Body of a flap door that swings 90° over a 210 x 12.7 mm round-ended wafer slot; 300 a year. Measure from mid-length and the hinge axis, up toward the free edge (40 mm at most). The slot's middle is at 19.3. The wall is 7.88 in front of the axis. An AS568-254 ring seals at 20% squeeze, with no metal touching.

Two roller blocks seat 7.5 behind the axis: #8-32 screws reach 7.3 in at x ±53.3 and ±73.3, height 18.2; 1/8 in grooved pins 5.5 in, same x, height 27.8. Each block presses with 1,000 N.

Two 4.73 pivot pins, 30.5 long over their 6.65 heads, project 6.4 beyond x ±112, carry 395 N each and must draw inward. A #4-40 x 1/4 screw from the front crosses each at x ±106, height 3.2.

Vacuum, chlorine, CF4; under 320 g.

Aluminium 6061-T6 keeps the plate to 316 g at 15 mm thick. It is milled from bar and hard anodised against the gas, groove and blind holes excepted.

The groove follows a 217 x 24.5 mm oval centred on the slot. Its 462 mm path stretches the ring 3%. A depth of 2.4 mm plus a 0.38 mm gap to the wall gives the 20% squeeze, and a dovetail throat of 3.1 mm holds the cord. The cutter's entry hole breaks only the outer lip.

Notches 33 mm long let the 30.5 mm pins slide inward out of their 12 mm lugs; shallow troughs clear the heads. The lugs are reamed to 4.81 mm, which a 0.05 mm coat closes to 4.76 mm.

The front corner at the pivot edge is bevelled by 5 mm; square, it would swing at 8.9 mm and hit the wall. Holes behind the sealed area are blind, leaving at least 3.5 mm.

The part in FreeCAD (millimetres):

```python
"""Door plate: x from mid-length, y from the free edge toward the pivots, z from the seal face to the back.

The brief's hinge axis lies at y 35.7, z 7.5, and its heights run against y.
"""

import math
import FreeCAD as App
import Part
from FreeCAD import Vector

PLATE_H = 40.5
PLATE_T = 15
LUG_OUT, LUG_IN, NOTCH_Y = 112, 100, 32.8
NOTCH_IN = 67  # the notch runs on under the cam block, so that the pin draws right out
NOTCH_R, CORNER_R = 2.5, 0.5
BEVEL = 5  # pivot edge, at 45 degrees; the same on the seal side, to clear the wall
RELIEF_Y, RELIEF = 32, 0.3  # the seal face steps back here, so that a rocking door stays off the wall
EDGE_R = 4  # back of the free edge and of the lugs
END = [(104.5, 0, 22), (115.5, 9.5, 8), (LUG_OUT, 20, 10), (LUG_OUT, PLATE_H, CORNER_R)]
NOTCH = [(LUG_IN, PLATE_H, CORNER_R), (LUG_IN, NOTCH_Y, NOTCH_R),
         (NOTCH_IN, NOTCH_Y, NOTCH_R), (NOTCH_IN, PLATE_H, CORNER_R)]
PIVOT_Y, PIVOT_Z = 35.7, PLATE_T / 2  # the hinge axis; the pins and their heads lie on it
LUG_BORE = 4.81  # a 0.1895 in reamer; the hard coat closes it to 4.76
TROUGH_X, TROUGH_RUN, TROUGH_W, TROUGH_R, TROUGH_DEPTH = 81, 19.5, 5, 4, 0.8
TROUGH_Y = NOTCH_Y - TROUGH_DEPTH + TROUGH_R
SEAL_L, SEAL_W, SEAL_Y = 217, 24.5, NOTCH_Y / 2  # centre line; 3% of stretch thins the cord to 3.48
RUN_Y = SEAL_Y + SEAL_W / 2  # the run next to the pivot
GROOVE_DEPTH = 2.4
GROOVE_FLOOR, GROOVE_ANGLE = 6, 55
GROOVE_MOUTH = GROOVE_FLOOR - 2 * GROOVE_DEPTH / math.tan(math.radians(GROOVE_ANGLE))
LIP_R = 0.25  # leaves a throat of 3.1
GROOVE = [(GROOVE_FLOOR / 2, -1, 0), (GROOVE_FLOOR / 2, 0, 0), (GROOVE_MOUTH / 2, 0, LIP_R),
          (GROOVE_FLOOR / 2, GROOVE_DEPTH, 0)]
ENTRY_D, ENTRY_Y = 6.4, RUN_Y + 2  # the cutter goes in through the outer lip, and the inner lip stays whole
CAM_X, CAM_Y = 63.3, 4.5  # the roller (cam) blocks' place: mid-width, and the edge nearest the free edge
HOLE_PITCH, SCREW_Y, DOWEL_Y = 20, 13, 3.4
SCREW_D = 4.17
TAP_DRILL, TAP_DEPTH, TAP_DRILL_DEPTH = 3.4, 10, 11.5  # blind, so no leak crosses the plate
DOWEL_PRESS = 3.2
DOWEL_DRILL, DOWEL_DEPTH, DOWEL_DRILL_DEPTH = 3, 6, 7
KEEPER_D = 2.84
KEEPER_X = LUG_IN + 6
KEEPER_OFFSET = 3.2
KEEPERS = [(side * KEEPER_X, PIVOT_Y - KEEPER_OFFSET) for side in (-1, 1)]
KEEPER_CBORE_D, KEEPER_CBORE_DEPTH = 5, 3.4
KEEPER_DRILL, KEEPER_TAP_DEPTH, KEEPER_DRILL_DEPTH = 2.25, 11.4, 12.4

YZ = App.Rotation(Vector(0, 1, 0), Vector(0, 0, 1), Vector(1, 0, 0))  # u along Y, v along Z


def mirrored(corners):
    """The right half's corners, then the left half's."""
    return corners + [(-x, y, radius) for x, y, radius in reversed(corners)]


def rounded(corners, placement=App.Placement()):
    """A polygon whose corners (u, v, radius) are rounded."""
    points = [Vector(u, v, 0) for u, v, radius in corners]
    bends = []
    for i, (u, v, radius) in enumerate(corners):
        corner = points[i]
        before = (points[i - 1] - corner).normalize()
        after = (points[(i + 1) % len(points)] - corner).normalize()
        half = before.getAngle(after) / 2
        run = radius / math.tan(half)
        inward = (before + after).normalize()
        middle = corner + inward * (radius / math.sin(half) - radius)
        bends.append((corner + before * run, middle, corner + after * run))
    edges = []
    for i, (start, middle, end) in enumerate(bends):
        if corners[i][2]:
            edges.append(Part.Arc(start, middle, end).toShape())
        edges.append(Part.makeLine(end, bends[(i + 1) % len(bends)][0]))
    face = Part.Face(Part.Wire(edges))
    face.Placement = placement
    return face


def bar(corners, reach):
    """A bar along X with the profile (y, z, radius), reaching as far to both sides."""
    profile = rounded(corners, App.Placement(Vector(-reach, 0, 0), YZ))
    return profile.extrude(Vector(2 * reach, 0, 0))


def cam_holes(y):
    """The places on the plate of both blocks' holes in the row at y."""
    return [(x + side * HOLE_PITCH / 2, CAM_Y + y) for x in (-CAM_X, CAM_X) for side in (-1, 1)]


section = [(0, 0, 0), (PLATE_H - BEVEL, 0, 0), (PLATE_H, BEVEL, 0), (PLATE_H, PLATE_T, EDGE_R), (0, PLATE_T, EDGE_R)]
plate = rounded(mirrored(END + NOTCH)).extrude(Vector(0, 0, PLATE_T))
plate = plate.common(bar(section, 2 * LUG_OUT))

# Bevel between the notches, and the seal face's relief
bevel = [(PLATE_H, PLATE_T, 0), (PLATE_H - BEVEL, PLATE_T, 0), (PLATE_H, PLATE_T - BEVEL, 0)]
plate = plate.cut(bar(bevel, NOTCH_IN + NOTCH_R))
plate = plate.cut(Part.makeBox(3 * LUG_OUT, PLATE_H, RELIEF, Vector(-1.5 * LUG_OUT, RELIEF_Y, 0)))

# Seal groove: one run and one end, then the same turned half round
bend_x = (SEAL_L - SEAL_W) / 2
profile = rounded(mirrored(GROOVE), App.Placement(Vector(-bend_x, RUN_Y, 0), YZ))
run = profile.extrude(Vector(2 * bend_x, 0, 0))
end = profile.translated(Vector(2 * bend_x, 0, 0)).revolve(Vector(bend_x, SEAL_Y, 0), Vector(0, 0, -1), 180)
half_groove = run.fuse(end)
groove = half_groove.fuse(half_groove.rotated(Vector(0, SEAL_Y, 0), Vector(0, 0, 1), 180))
plate = plate.cut(groove)
plate = plate.cut(Part.makeCylinder(ENTRY_D / 2, GROOVE_DEPTH, Vector(0, ENTRY_Y, 0)))

# Blind holes for the cam blocks
for row, diameter, depth in [(SCREW_Y, SCREW_D, TAP_DEPTH), (SCREW_Y, TAP_DRILL, TAP_DRILL_DEPTH),
                             (DOWEL_Y, DOWEL_PRESS, DOWEL_DEPTH), (DOWEL_Y, DOWEL_DRILL, DOWEL_DRILL_DEPTH)]:
    for x, y in cam_holes(row):
        plate = plate.cut(Part.makeCylinder(diameter / 2, depth, Vector(x, y, PLATE_T), Vector(0, 0, -1)))

# Troughs for the pins' heads
trough_reach = TROUGH_RUN / 2 + TROUGH_R
for x in (-TROUGH_X, TROUGH_X):
    trough = rounded([(x - trough_reach, TROUGH_Y - TROUGH_R, TROUGH_R),
                      (x + trough_reach, TROUGH_Y - TROUGH_R, TROUGH_R),
                      (x + trough_reach, PLATE_H, 0), (x - trough_reach, PLATE_H, 0)],
                     App.Placement(Vector(0, 0, PIVOT_Z - TROUGH_W / 2), App.Rotation()))
    plate = plate.cut(trough.extrude(Vector(0, 0, TROUGH_W)))

# Lug bores, in line, and the keepers' holes
for side in (-1, 1):
    plate = plate.cut(Part.makeCylinder(LUG_BORE / 2, LUG_OUT - LUG_IN + NOTCH_R,
                                        Vector(side * LUG_OUT, PIVOT_Y, PIVOT_Z), Vector(-side, 0, 0)))
for x, y in KEEPERS:
    for diameter, depth in [(KEEPER_CBORE_D, KEEPER_CBORE_DEPTH), (KEEPER_D, KEEPER_TAP_DEPTH),
                            (KEEPER_DRILL, KEEPER_DRILL_DEPTH)]:
        plate = plate.cut(Part.makeCylinder(diameter / 2, depth, Vector(x, y, 0)))

result = plate.removeSplitter()
Part.show(result)
```
